- Gives a 24 kV busbar a socket through an SF6 tank's end wall, so a further unit can be coupled later without opening the gas space. Until then a silicone plug closes it.
- Datum: the wall's outer face, hole 54 mm; plus is outward.
- Holds a 25 mm copper stem whose outer end lies at −45 and takes the coupling's 14 mm pin. The stem stays round to −103, where its busbar joint begins.
- Coupling face: inner cone, 40 mm wide at +20 and 30 mm at −45. The plug's head, 58 mm across, is pressed on the face at +20.
- Sealed by an O-ring 62 × 4. A clamp plate with a 62 mm hole stops 11.6 mm off the wall.
- Three sockets, at least 140 mm apart.
- 125 kV impulse; 2 bar of gas pushes outward with 0.2 × π/4 × 70² ≈ 770 N.
- 3,600 a year.

The socket stays live while nothing is coupled, so its contact is sunk 65 mm deep in insulation. An outer cone would stand far out of the unit's side; this one ends 20 mm off the wall.

Epoxy is gelled under pressure round the stem. That bonds the copper gas-tight and forms the smooth cone on which plug or coupling seals.

Where it passes the wall, the body is 53 mm across in the 54 mm hole. The cone is 37 mm wide there, which leaves 8 mm of resin between the joint and the earthed edge.

Inside the tank the body runs on to −90 and narrows to 38 mm. This grips 45 mm of stem and gives about 94 mm of surface from copper to wall, yet stays 13 mm clear of the busbar joint.

The flange is 84 mm across and 12 mm thick, so the clamp plate presses it by 0.4 mm. A groove 3.1 mm deep squeezes the O-ring by 22%. The nose, 60 mm, passes through the clamp plate.

CAD program (build123d, mm):

```python
"""Extension bushing. An inner cone for the coupling to a further unit."""

from build123d import *

BUSHING_FLANGE = 12


def outline(points, radius=0):
    """A polygon with rounded corners; a point's third number is its own radius."""
    with BuildSketch() as sketch:
        Polygon(*[p[:2] for p in points], align=None)
        for p in points:
            if r := (p[2] if len(p) > 2 else radius):
                fillet(sketch.vertices().sort_by_distance((*p[:2], 0))[0], r)
    return sketch.sketch


def turned(profile, mode=Mode.ADD):
    """Revolves (radius, z) points about z."""
    revolve(Plane.XZ * outline(profile), Axis.Z, mode=mode)


SEAL_GROOVE = [(29.8, 0), (29.8, 3.1), (35, 3.1), (35, 0)]  # for an O-ring 62 x 4
STEM_D = 25

with BuildPart() as bushing:
    r = STEM_D / 2
    turned([(r, -90), (19, -90, 2), (25.5, -55), (26.5, 0), *SEAL_GROOVE, (42, 0), (42, BUSHING_FLANGE), (30, BUSHING_FLANGE), (29.5, 20), (20, 20), (15, -45), (r, -45)])

result = bushing.part
```
